A hand-set parallelogram arm carries a measuring head. Your piece is its guide link: while the arm's clamps are open, it keeps the upper bracket upright.

It joins two parallel cross pins 162 mm apart. The lower one is a 10 mm shaft, the upper a 6 mm pin between two lugs with a 16.2 mm gap. On each runs a bronze bush 16 mm long, with outside diameters of 12 mm (lower) and 8 mm (upper), held in your piece. The bushes' ends should take the side thrust. Ahead of the upper pin a wall stands at 13 mm.

The head's weight pulls the link with up to 1,000 N when the arm hangs at its lowest. Once the clamps are closed it takes no further load of note. It is moved a few times a day on a dry shop floor. Quantity: 30 a year.

One thousand newtons in tension asks little of a link this size, so the bushes and the lugs set the shape. I mill it from 6061-T6 and hard anodise it with both bush seats plugged: a 0.05 mm layer would narrow them by about 0.05 mm, and the thin bushes would then close on their pins.

It is a straight bar, 18 mm wide with round ends, and bored at 162 mm centres. The 9 mm end radius leaves 4 mm to the wall ahead of the upper pin. The thickness is 15.6 mm, so each 16 mm bush stands 0.2 mm proud on both sides and bronze, not the bar, rubs on the neighbours.

The seats are 11.98 and 7.98 mm, 0.02 mm under the bushes, with a lead-in at both ends for pressing. The weakest section is across the larger seat, where 3 mm is left on each side: about 92 mm² after chamfers, so 1,000 / 92 = 11 MPa. The long edges are chamfered 1 mm, because hands are near when the arm moves.

CAD program (FreeCAD, mm):

```python
"""Strut. Its bushes stand proud and take the side thrust."""

import FreeCAD as App
import Part
from FreeCAD import Vector

FAR = Vector(0, 1, 0)
LEAD_IN = 0.4
TIGHT = 0.02
LINK = 162
STRUT_W = 18
STRUT_T = 16
BUSH_PROUD = 0.2
STRUT_SHAFT_D = 10
STRUT_PIN_D = 6
BUSH_WALL = 1


def fitted(x, d, depth):
    """A reamed or bored seat with a lead-in at both ends."""
    r = d / 2
    y = depth / 2
    near_end = Part.makeCone(r + LEAD_IN, r, LEAD_IN, Vector(x, -y, 0), FAR)
    bore = Part.makeCylinder(r, depth - 2 * LEAD_IN, Vector(x, -y + LEAD_IN, 0), FAR)
    far_end = Part.makeCone(r, r + LEAD_IN, LEAD_IN, Vector(x, y - LEAD_IN, 0), FAR)
    return near_end.multiFuse([bore, far_end])


width = STRUT_W
thickness = STRUT_T - 2 * BUSH_PROUD
bores = (STRUT_SHAFT_D, STRUT_PIN_D)

r = width / 2
y = -thickness / 2
slot = Part.Wire([
    Part.LineSegment(Vector(0, y, -r), Vector(LINK, y, -r)).toShape(),
    Part.Arc(Vector(LINK, y, -r), Vector(LINK + r, y, 0), Vector(LINK, y, r)).toShape(),
    Part.LineSegment(Vector(LINK, y, r), Vector(0, y, r)).toShape(),
    Part.Arc(Vector(0, y, r), Vector(-r, y, 0), Vector(0, y, -r)).toShape(),
])
part = Part.Face(slot).extrude(FAR * thickness)

edges = [e for e in part.Edges if abs(abs(e.CenterOfMass.y) - thickness / 2) < 1e-4]
part = part.makeChamfer(1, edges)

for x, d in zip((0, LINK), bores):
    part = part.cut(fitted(x, d + 2 * BUSH_WALL - TIGHT, thickness))

result = part
Part.show(result)
```
